A sprung bolt keeps a drone's tank or battery down, and this part guides it on the deck. Datum: z 0 on the deck, x toward the load from the housing's mouth, y 0 on the bolt's centre line, mm.

- Bolt: 8 wide, 8.5 high, from x −33 to −3 when shut, with a flange 14 wide at its top from x −14 to −3. Its head, 8 wide, rises above the housing from x −23 forward, for a finger to pull.
- It slides back 19, and needs a stop at both ends.
- Spring behind it: 8 across, 40 long when shut.
- Deck inserts: M5 at (−26,−13) and (−50,−13).
- The battery's side is at y 13, the deck's edge at y −28.
- A full tank may pull the bolt up with 175 N at x 8.
- Grit and spray; must rinse clean. 4,000 a year.

The housing is a roofed channel, open underneath where the deck closes it. That shape moulds without slides, in glass-filled nylon for its stiffness, and it can be lifted off and rinsed.

The channel leaves 0.3 mm round the bolt. It widens at the front for the flange, which is what holds the load: when the tank pulls up, the bolt pries about its tail and presses the roof with 175 × 41/30 = 240 N. The flange overlaps the slot's edges by 2.7 mm a side over 11 mm, so the nylon bears 4 MPa on average. The roof is 3.2 mm thick.

A slot in the roof passes the bolt's head, and its two ends are the stops, 19 mm of travel apart. The spring rests on the end wall at x −73, which makes the housing 76 mm long. Both screws stand on the outer side, away from the battery, in bosses 14 mm high. Between them the body is cored to walls of 2.6 mm.

CAD program (CadQuery, mm):

```python
"""Latch housing."""

import math
import cadquery as cq

CLEAR = {3: 3.4, 4: 4.5, 5: 5.5, 6: 6.6}  # clearance holes, ISO 273
LATCH_HOUSING = (76, 9.5, 27, 12)
LATCH_WALL = 2.6
LATCH_BOSS = (10.6, 14)
LATCH_SCREWS = [(x, -13) for x in (-26, -50)]
LATCH_BAR, LATCH_FLANGE, LATCH_PLAY = (-33, -3, 8, 8.5), (11, 14, 2.2), 0.3  # bar: back, front, width, height; flange: length, width, thickness
LATCH_STROKE = 19
LATCH_HEAD = (-23, 30, 43)
LATCH_SPRING = (0.8, 8, 18, 52, 40)  # wire, outside, coils, free and fitted length: 6 N shut, 17 N open


def tan(angle):
    return math.tan(math.radians(angle))


def polygon(outline, r):
    return cq.Sketch().polygon([*outline, outline[0]]).vertices().fillet(r)


def flare(back, front, half, z, depth):
    """A sharp-cornered block from a level, up or down; it widens by 1 degree as it goes."""
    length, width, grow = front - back, 2 * half, 2 * abs(depth) * tan(1)
    return (
        cq.Workplane("XY", origin=((back + front) / 2, 0, z))
        .rect(length, width)
        .workplane(offset=depth)
        .rect(length + grow, width + grow)
        .loft(ruled=True)
    )


def rods(z, d, length, draft):
    """Upright cylinders at the screws; draft narrows them as they go."""
    rod = cq.Solid.makeCone(d / 2, d / 2 - length * tan(draft), length)
    return cq.Workplane("XY", origin=(0, 0, z)).pushPoints(LATCH_SCREWS).eachpoint(lambda loc: rod.moved(loc))


LATCH_ROOF, LATCH_SEAT = LATCH_BAR[3] + LATCH_PLAY, LATCH_BAR[0] - LATCH_SPRING[4]


def latch_slot():
    """The slot in the housing's roof; its ends are the bolt's stops."""
    half = LATCH_BAR[2] / 2 + LATCH_PLAY
    return flare(LATCH_HEAD[0] - LATCH_STROKE, LATCH_BAR[1], half, LATCH_ROOF, LATCH_HOUSING[3] - LATCH_ROOF)


def latch_screw_holes():
    return rods(0, CLEAR[5], LATCH_BOSS[1], -0.5)


def make_latch_housing():
    (long, inner, outer, high), (boss_d, boss_high), front = LATCH_HOUSING, LATCH_BOSS, LATCH_BAR[1]
    narrow, wide = LATCH_BAR[2] / 2 + LATCH_PLAY, LATCH_FLANGE[1] / 2 + LATCH_PLAY
    step = front - LATCH_FLANGE[0] - LATCH_STROKE - LATCH_PLAY
    side, end = narrow + LATCH_WALL, step - LATCH_WALL

    ribs = (
        cq.Workplane("XY")
        .pushPoints([(x, (1 - side - outer) / 2) for x, _ in LATCH_SCREWS])
        .rect(LATCH_WALL, outer - side + 1)
        .extrude(LATCH_ROOF, taper=-1)
    )
    pocket = (
        cq.Workplane("XY")
        .placeSketch(polygon([
            (LATCH_WALL - long, LATCH_WALL - outer), (-LATCH_WALL, LATCH_WALL - outer),
            (-LATCH_WALL, -wide - LATCH_WALL), (end, -wide - LATCH_WALL),
            (end, -side), (LATCH_WALL - long, -side),
        ], 1))
        .extrude(LATCH_ROOF, taper=1)
        .cut(rods(0, boss_d, LATCH_ROOF, -1))
        .cut(ribs)
    )
    # the spring's channel runs 1 mm into the flange's
    channel = flare(step, front, wide, LATCH_ROOF, -LATCH_ROOF).union(
        flare(LATCH_SEAT, step + 1, narrow, LATCH_ROOF, -LATCH_ROOF)
    )
    return (
        cq.Workplane("XY")
        .placeSketch(polygon([(-long, -outer), (0, -outer), (0, inner), (end, inner), (end, side), (-long, side)], 1.2))
        .extrude(high, taper=1)
        .union(rods(high, boss_d, boss_high - high, 1))
        .cut(channel)
        .cut(pocket)
        .cut(latch_slot())
        .cut(latch_screw_holes())
    )


result = make_latch_housing()
```
